A mower's cutting deck hangs from four upright lugs on its 2.5 mm top plate. The lugs are 8 mm thick, and on a side slope they are pushed in their weak direction. Each pair, front and rear, needs a stiffener across the deck.

Datum: the top plate's upper face and the deck's centre line.

- Lugs at 215 mm left and right, pins 77 mm up. A lug can be slotted from its foot to 43 mm up.
- The plate is round, with its edge at radius 381.5 mm. The rear pair stands 280 mm behind the centre, the front pair 220 mm ahead.
- Worst load at each pin: 200 N sideways and 300 N upward.
- Wet grass lies on the deck.
- 600 a year.

The stiffener runs across the deck, in line with the sideways push. It is 3 mm S235, stands on edge and passes through the slotted lugs, so one weld run joins rib, lug and plate.

At the lugs it is 40 mm high, which braces them over half the height to the pin and stays inside the 43 mm slot. Between them it falls to 20 mm. The push makes 200 N × 77 mm = 15.4 N m. If the 20 mm part took all of it, the stress would be 15,400 / 200 = 77 MPa.

The upward pull bends it more. At worst, with the deck's weight hung from the middle of the rib, it makes 300 N × 215 mm = 64.5 N m, and 79.9 N m with the push. The 20 mm strip alone would then see 79,900 / 200 = 400 MPa, over the 235 MPa at which S235 yields. Together with a 60 mm width of the plate its section modulus is about 416 mm³, and the stress 192 MPa. So the rib holds only as one piece with the plate, and must be welded to it between the lugs too, not just at them.

The ends are 12 mm high, 257 mm from the centre line. At the rear that is the plate's edge. One length serves both places to keep a single part, so the front rib stops about 54 mm short of the edge. It is laser cut flat, welded and powder coated.

CAD program (OpenSCAD, mm):

```openscad
// Lug rib.

$fn = 192;

SHEET = 3;
CUT_D = 740;
BLADE_Y = -30;
DECK_R = CUT_D / 2 + 10;
RIB_END_H = 12;
LUG_RIB_H = 40;
SHAFT_Y = [-170, 330];
ARM_L = 140;
ARM_X = 215;

// A symmetric outline from the corners of its right half.
function both_halves(corners) = [
    each corners,
    for (k = [len(corners) - 1 : -1 : 0]) [-corners[k][0], corners[k][1], corners[k][2]]
];

function unit(v) = v / norm(v);

// The points of an arc of radius r that rounds corner p between a and b.
function turn(a, p, b, r) =
    let (
        u = unit(a - p),
        v = unit(b - p),
        half = acos(u * v) / 2,
        centre = p + unit(u + v) * r / sin(half),
        start = p + u * r / tan(half) - centre,
        from = atan2(start[1], start[0]),
        sweep = sign(cross(v, u)) * (180 - 2 * half),
        steps = ceil($fn * abs(sweep) / 360)
    )
    [for (i = [0 : steps]) centre + r * [cos(from + sweep * i / steps), sin(from + sweep * i / steps)]];

// An outline through corners [u, v, radius].
module contour(corners) {
    count = len(corners);
    points = [for (c = corners) [c[0], c[1]]];
    polygon([
        for (k = [0 : count - 1])
            each corners[k][2] > 0
                ? turn(points[(k + count - 1) % count], points[k], points[(k + 1) % count], corners[k][2])
                : [points[k]]
    ]);
}

// A rib that stands on z = 0, from the corners of its right half.
module rib(corners) {
    rotate([90, 0, 0])
        linear_extrude(height = SHEET, center = true)
            contour(both_halves(corners));
}

// How far a rib runs, each way, that passes the blade's axis at this offset.
function half_chord(offset, radius = DECK_R + SHEET / 2) =
    floor(sqrt(pow(radius, 2) - pow(abs(offset) + SHEET / 2, 2)));

LUG_Y = [for (y = SHAFT_Y) y - ARM_L];

end = half_chord(LUG_Y[0] - BLADE_Y);

rib([
    [end, 0, 0],
    [end, RIB_END_H, 3],
    [ARM_X + 15, LUG_RIB_H, 10],
    [ARM_X - 15, LUG_RIB_H, 10],
    [ARM_X - 95, LUG_RIB_H / 2, 50]
]);
```
